The sheet-metal shoulders and the plastic deck on top of a truck's body need something to be screwed to. This part gives it, fixed to the front face of the bulkhead and level with its top edge.

x is measured forward from that face, y from the truck's centre.

- Shoulder screws, M5: x = 24.5, y = ±110 and ±330.
- Deck screws, M5: x = 150.5, y = ±240.
- A cable grommet in the shoulder above comes through at x = 17.5, y = 149; keep 27 mm free for it.
- A second cable comes down at x = 40.5, y = -205; keep 24 mm free.
- A tower stands between y = ±60, its rear face at x = 56.5.
- The shoulders' sides leave room to y = ±390.

Someone may lean on a deck screw with 300 N. Indoor use. 300 pieces a year.

One flat plate reaches all six screws: a bar along the bulkhead, 37.5 deep and 770 long, with two arms of 30 that run out to the deck screws. The bar's front edge stays 19 mm behind the tower.

8 mm S355 is laser-cut and then tapped. The thickness gives an M5 thread ten turns without a weld nut. It also carries a person's lean: 300 N on an arm, 113 mm from the bar, makes 106 MPa at the arm's root.

The far cable's opening is cut through to the rear edge. A closed hole would leave a strip only 4 mm wide there, and the bulkhead closes the opening anyway. The near cable's hole is centred just ahead of the bar, so it only takes a notch 9 mm deep out of the front edge. Inside corners at the arms have R8. The plate is welded in and coated with the frame.

The part in FreeCAD (millimetres):

```python
"""Top frame. The bulkhead's front face is at x = 165.5 (WALL_X) here, not at 0; the plate's underside is at z = 0."""

import math
import FreeCAD as App
import Part
from FreeCAD import Vector

SIDES = (-1, 1)  # near, far
PLATE = 8
MAST_X = 92
OUTER_D = 131
MAST_FRONT = MAST_X + OUTER_D / 2
MAST_CLAMP = (152, 1670)
WALL_X = MAST_FRONT + PLATE
SHOULDER_SCREWS = ((190, 110), (190, 330))
DECK_SCREW = (316, 240)
REAR_CAMERA = (-205, 1304)
CAMERA_LEAD_X = 206
MAST_WAY = (183, MAST_CLAMP[0] - 3)


def holes(d, places):
    return [Part.makeCylinder(d / 2, PLATE, Vector(u, v, 0)) for u, v in places]


def figure(*points):
    """A face inside corners (u, v) or (u, v, radius)."""
    edges, marks = [], []
    for a, b, c in zip(points[-1:] + points[:-1], points, points[1:] + points[:1]):
        here = Vector(b[0], b[1], 0)
        if len(b) == 2:
            marks.append((here,))
            continue
        back = (Vector(a[0], a[1], 0) - here).normalize()
        on = (Vector(c[0], c[1], 0) - here).normalize()
        half = back.getAngle(on) / 2
        reach = b[2] / math.tan(half)
        middle = here + (back + on).normalize() * (b[2] / math.sin(half) - b[2])
        marks.append((here + back * reach, middle, here + on * reach))
    for p, q in zip(marks, marks[1:] + marks[:1]):
        if len(p) == 3:
            edges.append(Part.Arc(*p).toShape())
        edges.append(Part.LineSegment(p[-1], q[0]).toShape())
    return Part.Face(Part.Wire(edges))


x, y = DECK_SCREW
half = [(WALL_X, 385), (203, 385, 5), (203, y + 15, 8), (x + 10, y + 15, 8), (x + 10, y - 15, 8), (203, y - 15, 8)]
frame = figure(*half, *[(p[0], -p[1], *p[2:]) for p in half[::-1]]).extrude(Vector(0, 0, PLATE))

cuts = holes(5, [(u, s * v) for u, v in (*SHOULDER_SCREWS, DECK_SCREW) for s in SIDES])
mast_way = figure(
    (MAST_WAY[0] - 40, MAST_WAY[1] - 13.5),
    (MAST_WAY[0] + 13.5, MAST_WAY[1] - 13.5, 13),
    (MAST_WAY[0] + 13.5, MAST_WAY[1] + 13.5, 13),
    (MAST_WAY[0] - 40, MAST_WAY[1] + 13.5),
)
cuts.append(mast_way.extrude(Vector(0, 0, PLATE)))
cuts += holes(24, [(CAMERA_LEAD_X, REAR_CAMERA[0])])

result = frame.cut(cuts)
Part.show(result)
```
